A gold melting furnace has an upright ceramic heater tube, 63 mm inside and 73 mm outside, which needs an insulating floor that centres it in a steel can of 142 mm bore. From the can's axis, a 6 mm thermocouple comes up through the middle and must be closed round against draught and spilt metal; two 2.5 mm heater leads rise at 38.75 mm right, 3 mm forward and 53.75 mm right, 3 mm back, in 8 mm sleeves that end 8.5 mm above the can's floor; and five 7.9 mm nuts, with screw ends up to 5.2 mm high, stand on that floor at 36 mm to each side and 50 mm to front and rear, and at 15 mm left, 55 mm back. The tube brings down 46 N, the upper face sees 1,150 °C, no more than 60 W may pass downward at a 900 K drop, and 2,000 are made a year.

The heat limit sets the thickness. Fibre board conducts about 0.2 W/mK, so 50 mm lets through 0.2 × 0.0156 × 900 / 0.05 = 56 W. Half that thickness would pass twice as much.

The disc is milled from rigid board of that thickness, 141 mm across, which leaves 0.5 mm all round in the can. A ring groove 3 mm deep and 5.5 mm wide takes the tube's 5 mm wall with 0.25 mm play on each side. The load is light: 46 N on 1,068 mm² of tube end is 0.04 MPa.

Inside the groove the board itself is the hearth. Its middle hole is 6.2 mm for the top 10 mm only, close round the thermocouple, and opens to 9 mm below, so the sheath need not follow a long tight bore. The leads and their sleeves get 9 mm holes. Five pockets underneath, 12 mm across and 10 mm deep, clear the nuts and screw ends.

CAD program (CadQuery, mm):

```python
"""Floor board. Its middle is the hearth, which closes round the thermocouple against draught and spills."""

import cadquery as cq

PILLAR_PITCH = (72, 100)
CAN_EARTH = (-15, 55)
LINING_R, BOARD_T, POCKET_D, POCKET_H = 70.5, 50, 12, 10
SEAT_H, SEAT_PLAY = 3, 0.25  # a groove that centres the chamber on the floor board
BORE_R = 31.5
CHAMBER_WALL = 5
PROBE_HOLE = 6.2
PROBE_LAND = 10
WIRE = 1
TAIL_BEND = 3
LEAD_D = 2.5
LEAD_PITCH = 15
PASSAGE = 9  # right through for the leads and their sleeves; for the thermocouple, up to PROBE_LAND below the top
CHAMBER_R = BORE_R + CHAMBER_WALL
SEAT_R = CHAMBER_R + SEAT_PLAY
HEARTH_R = BORE_R - SEAT_PLAY
COIL_R = CHAMBER_R + WIRE / 2
LAP_OFFSET = (WIRE + LEAD_D) / 2
LEADS = [(COIL_R + LAP_OFFSET, -TAIL_BEND), (COIL_R + LAP_OFFSET + LEAD_PITCH, TAIL_BEND)]
PILLARS = [(x * PILLAR_PITCH[0] / 2, y * PILLAR_PITCH[1] / 2) for x in (-1, 1) for y in (-1, 1)] + [CAN_EARTH]

board = (
    cq.Workplane("XY")
    .circle(LINING_R)
    .extrude(BOARD_T)
    .pushPoints([(0, 0)])
    .circle(PROBE_HOLE / 2)
    .cutBlind(BOARD_T)
    .pushPoints([(0, 0)])
    .circle(PASSAGE / 2)
    .cutBlind(BOARD_T - PROBE_LAND)
    .pushPoints(LEADS)
    .circle(PASSAGE / 2)
    .cutBlind(BOARD_T)
    .pushPoints(PILLARS)
    .circle(POCKET_D / 2)
    .cutBlind(POCKET_H)  # room for the nuts
)
seat = cq.Workplane("XY", origin=(0, 0, BOARD_T)).circle(SEAT_R).circle(HEARTH_R).extrude(-SEAT_H)

result = board.cut(seat)
```
